In the swinging eye of a hydraulic cylinder, a sealed roller bearing of 50 x 80 x 40 mm rests on a shoulder in an 80 mm bore, and a flat lid closes the bore 23 mm beyond the bearing. Something must keep the bearing's outer ring, whose face runs from 70 to 80 mm diameter, from creeping toward the lid under about 0.8 kN. A fixed 59 mm washer and a bolt head stand 18 mm high inside that space and must stay clear as the eye swings. The yearly need is 50.

The bolt head stops the lid from sitting straight on the bearing, so a plain ring bridges the 23 mm between them. It is as long as the gap, and leaves the bolt head 5 mm below the lid.

The outside is 79.5 mm, a loose fit that drops in by hand. The 70 mm bore matches the inner edge of the outer ring. With 0.5 mm chamfers at its ends, the ring presses on the face from 71 to 78.5 mm and never on the seal. It also passes the fixed washer with 5.5 mm all round.

The load is small: 800 N on the 881 mm² of a chamfered end is under 1 MPa. Strength therefore doesn't choose the material. S355 tube is used because it needs little turning to reach this section.

The model, in OpenSCAD:

```openscad
// Eye spacer. z = 0 is the middle of the bearing; the spacer runs from the bearing's face at z = 20 to the lid at z = 43.

$fn = 192;

LEAD = 0.5;  // lead-in chamfer

outside = 79.5;
inside = 70;
start = 20;
end = 43;

// A bush about z, with a lead-in on every corner.
module bush(outside, inside, start, end, lead = LEAD) {
    ro = outside / 2;
    ri = inside / 2;
    rotate_extrude()
        polygon([
            [ri + lead, start],
            [ro - lead, start],
            [ro, start + lead],
            [ro, end - lead],
            [ro - lead, end],
            [ri + lead, end],
            [ri, end - lead],
            [ri, start + lead]
        ]);
}

bush(outside, inside, start, end);
```
